Closing the blind end of an underwater battery tube is this part's whole job; no cable passes through it. The tube is 88.9 mm outside. From its end face inward it is bored 82.4 mm for 8.5 mm, then 81 mm to a depth of 27, and it has 3.4 mm holes 4.5 mm in, at 192 and 348 degrees. The battery pack, 74 mm across, ends 32 mm inside the face, and a ring-shaped foam pad, 8.5 mm thick when free, must be squeezed against it. The sea presses with 1.5 MPa. If cells vent, pressure inside can reach 0.5 bar before a relief valve opens. One per vehicle makes 100 a year.

The cap is a turned 6061 plug with a rim. The plug is 80.9 mm across, carries two 3 mm O-rings at 20 percent squeeze, and reaches 26 mm in. That leaves 6 mm for the 8.5 mm pad, which holds the pack without rattle.

The middle need not be solid. A 60 mm well from the inside leaves an end wall of 10 mm, where the sea causes 1.24 x 1.5 x (30/10)^2 = 17 MPa. The 88 mm rim rests on the tube's end and takes the inward push.

Outward, 0.5 bar on the 81 mm bore is 260 N. Two radial M3 screws hold that in shear, 130 N each. Their threads are at 192 and 348 degrees, in line with the tube's holes. They are blind and end 3.5 mm short of the well, because they lie on the wet side of the O-rings.

The part in CadQuery (millimetres):

```python
"""Battery front cap."""

from math import cos, radians, sin
import cadquery as cq

PITCH = {2: 0.4, 2.5: 0.45, 3: 0.5, 4: 0.7, 5: 0.8, 6: 1, 10: 1.5}
BREAK = 0.5  # lead-in chamfer
PLUG_L, PLUG_STEP, MOUTH, GROOVES, LOCK_Z, LOCK_THREAD = 26, 8, 0.7, (-12, -19), -4.5, 6.6
GROOVE_W = {3: 4.15, 2: 2.65}
SQUEEZE = 0.2
BATTERY_BORE = 81
BATTERY_LOCKS = (192, 348)  # degrees round the axis, in line with the tube's holes
LID_D = 88
LID_T = 6
LID_WELL = (60, 22)


def radial(radius, z, angles=(0, 180)):
    """Planes on a cylinder that look outward."""
    return [
        cq.Plane(
            origin=(radius * cos(radians(a)), radius * sin(radians(a)), z),
            xDir=(0, 0, 1),
            normal=(cos(radians(a)), sin(radians(a)), 0),
        )
        for a in angles
    ]


def tapped(plane, d, depth):
    """A blind tapped hole below the plane: the thread, and two pitches of tap drill."""
    pitch = PITCH[d]
    thread = cq.Workplane(plane).circle(d / 2).extrude(-depth)
    drill = cq.Workplane(plane).circle((d - pitch) / 2).extrude(-depth - 2 * pitch)
    return thread.union(drill)


def gland(bore, cord):
    """Radius of the floor of an O-ring groove on a plug."""
    return bore / 2 - cord * (1 - SQUEEZE)


def plug(bore, cord):
    """The outside of a plug with two O-ring grooves, from its shoulder inward."""
    r, points = bore / 2 - 0.05, []
    for top in GROOVES:
        points += [(r, top), (gland(bore, cord), top), (gland(bore, cord), top - GROOVE_W[cord]), (r, top - GROOVE_W[cord])]
    return [(r + MOUTH, 0), (r + MOUTH, -PLUG_STEP), (r, -PLUG_STEP - MOUTH), *points, (r, 1.4 - PLUG_L), (r - BREAK, -PLUG_L)]


def rim(d, top, low=0):
    """The outside of a disc, with both edges broken."""
    return [(d / 2 - BREAK, top), (d / 2, top - BREAK), (d / 2, low + BREAK), (d / 2 - BREAK, low)]


def locks(bore, angles=(0, 180)):
    return radial(bore / 2 - 0.05 + MOUTH, LOCK_Z, angles)


floor = LID_WELL[1] - PLUG_L

lid = (
    cq.Workplane("XZ")
    .polyline([
        (0, LID_T),
        *rim(LID_D, LID_T),
        *plug(BATTERY_BORE, 3),
        (LID_WELL[0] / 2, -PLUG_L),
        (LID_WELL[0] / 2, floor),
        (0, floor),
    ])
    .close()
    .revolve(360, (0, 0), (0, 1))
)
for plane in locks(BATTERY_BORE, BATTERY_LOCKS):
    lid = lid.cut(tapped(plane, 3, LOCK_THREAD))

result = lid
```
